- Two of these make the arms of a 3-inch quadcopter frame on a hold-down stand; each carries two motors and is replaced when a leg breaks.
- Datum: the middle of all four motors. This piece's motors are at (±56.7, 47.6).
- It lies on a base plate that is 29.2 mm wide at y = 0, with a 16 mm hole at the datum. M2 screws come up through the plate at (±10, 10).
- An identical piece, turned by 180°, meets it along y = 0. Thrust presses the two together.
- Motors: up to 18 mm across, M2 holes on a 9 mm circle, of which three are enough, and a 5 mm clear hole for the shaft end. They need guarding from knocks.
- 5 mm posts stand between the legs at (±6.5, 50.5) or, in the turned place, at (±12.5, 43).
- Thrust: 3 N up at each motor.
- Three motor wires lie along each leg; a chafed one must not short.
- A spare must be cheap. 500 a year, plus spares.

A cheap spare that insulates points to phenolic laminate. It is drilled and routed from 3 mm sheet, with the holes and the seam face cut from one zero so that the butt closes.

The legs are 12 mm wide and run straight from the datum to the motors. Stress peaks beside the clamp screw, where about 13 mm of width remains: 3 N × 60 mm / 19.5 mm³ = 9 MPa. Radii of 22 mm between the legs and 9.5 mm at the waist spread the load into the hub. The waist ends 29.2 mm wide, flush with the plate, and half of the 16 mm hole is cut into the seam.

Each pad has three screw holes and the shaft hole. Guard points reach 11.4 mm from the motor axis, past the motor's 9 mm radius. The leg is soft, about 2.6 N/mm, so full thrust lifts its end by 1.1 mm. That is accepted on a stand.

The model, in CadQuery:

```python
"""Boomerang."""

from math import cos, hypot, radians, sin
import cadquery as cq

ARM_T = 3
M2_HOLE = 2.1
LEAD_IN = 0.3  # chamfer on the side from which a screw enters
MOTOR_DIAGONAL = 148
LEG_ANGLE = 40  # from the x axis
LEG_W = 12
ARM_WAIST_R = 9.5
ARM_CROTCH_R = 22
CENTRE_HOLE = 16
PAD_HALF = 10.3  # motor axis to the tips of the guard points, measured along the leg or square to it
PAD_CORNER = 5  # half the width of a scallop
END_SCALLOP_R = 8.5
SIDE_SCALLOP_R = 7
INNER_FLARE_START = 9  # starts so far short of the motor axis
OUTER_FLARE_START = 15
MOTOR_PCD = 9  # motor face of the 11xx class: M2 on a 9 mm circle
MOTOR_HOLE_ANGLES = (45, -45, -135)  # from the leg; the fourth place stays solid
SHAFT_HOLE = 5
BOARD_PITCH = 20  # board face: 20 x 20 mm, M2


def polar(radius, angle):
    return cq.Vector(radius * cos(radians(angle)), radius * sin(radians(angle)))


def pair(x, y):
    return [(-x, y), (x, y)]


ARM_SCREWS = pair(BOARD_PITCH / 2, BOARD_PITCH / 2)
MOTOR = polar(MOTOR_DIAGONAL / 2, LEG_ANGLE)
MOTORS = pair(MOTOR.x, MOTOR.y)
MOTOR_SCREWS = [
    p for a in MOTOR_HOLE_ANGLES for p in pair(*(MOTOR + polar(MOTOR_PCD / 2, LEG_ANGLE + a)).toTuple()[:2])
]


def upright_edge(x, y):
    """Selects the vertical edge at this point."""
    return cq.selectors.NearestToPointSelector((x, y, ARM_T / 2))


def leg_profile():
    """One leg along x, with its motor pad: three guard points and two scallops."""
    reach, half = MOTOR_DIAGONAL / 2, LEG_W / 2
    inner_start, outer_start = (reach - INNER_FLARE_START, half), (reach - OUTER_FLARE_START, -half)
    inner_point = [(reach + PAD_CORNER, PAD_HALF), (reach + PAD_HALF, PAD_CORNER)]
    outer_point = [(reach + PAD_HALF, -PAD_CORNER), (reach + PAD_CORNER, -PAD_HALF)]
    spur = (reach - PAD_CORNER, -PAD_HALF)
    # the outer flare leaves the leg's edge tangentially and ends at the spur
    rise = PAD_HALF - half
    outer_flare_r = hypot(spur[0] - outer_start[0], rise) ** 2 / (2 * rise)
    return (
        cq.Workplane("XY")
        .moveTo(0, -half)
        .lineTo(0, half)
        .lineTo(*inner_start)
        .tangentArcPoint(inner_point[0], relative=False)
        .lineTo(*inner_point[1])
        .radiusArc(outer_point[0], -END_SCALLOP_R)
        .lineTo(*outer_point[1])
        .radiusArc(spur, -SIDE_SCALLOP_R)
        .radiusArc(outer_start, -outer_flare_r)
        .close()
    )


def boomerang_blank():
    """Half of the cross that the four legs form."""
    waist = LEG_W / 2 / sin(radians(LEG_ANGLE))
    crotch = LEG_W / 2 / cos(radians(LEG_ANGLE))
    lower_half = cq.Workplane("XY").box(
        MOTOR_DIAGONAL, MOTOR_DIAGONAL, ARM_T, centered=(True, False, False)
    ).translate((0, -MOTOR_DIAGONAL, 0))
    return (
        leg_profile()
        .extrude(ARM_T)
        .rotate((0, 0, 0), (0, 0, 1), LEG_ANGLE)
        .mirror("YZ", union=True)
        .mirror("XZ", union=True)
        .edges(upright_edge(-waist, 0) + upright_edge(waist, 0))
        .fillet(ARM_WAIST_R)
        .edges(upright_edge(0, crotch))
        .fillet(ARM_CROTCH_R)
        .cut(lower_half)
    )


# seen from below, where the screws enter; x is reversed, but all holes lie in mirrored pairs
underside = cq.Workplane(cq.Plane(origin=(0, 0, 0), xDir=(-1, 0, 0), normal=(0, 0, -1)))

result = (
    boomerang_blank()
    .copyWorkplane(underside)
    .pushPoints([(0, 0)])
    .hole(CENTRE_HOLE)
    .pushPoints(MOTORS)
    .hole(SHAFT_HOLE)
    .pushPoints(MOTOR_SCREWS + ARM_SCREWS)
    .cskHole(M2_HOLE, M2_HOLE + 2 * LEAD_IN, 90)
)
```
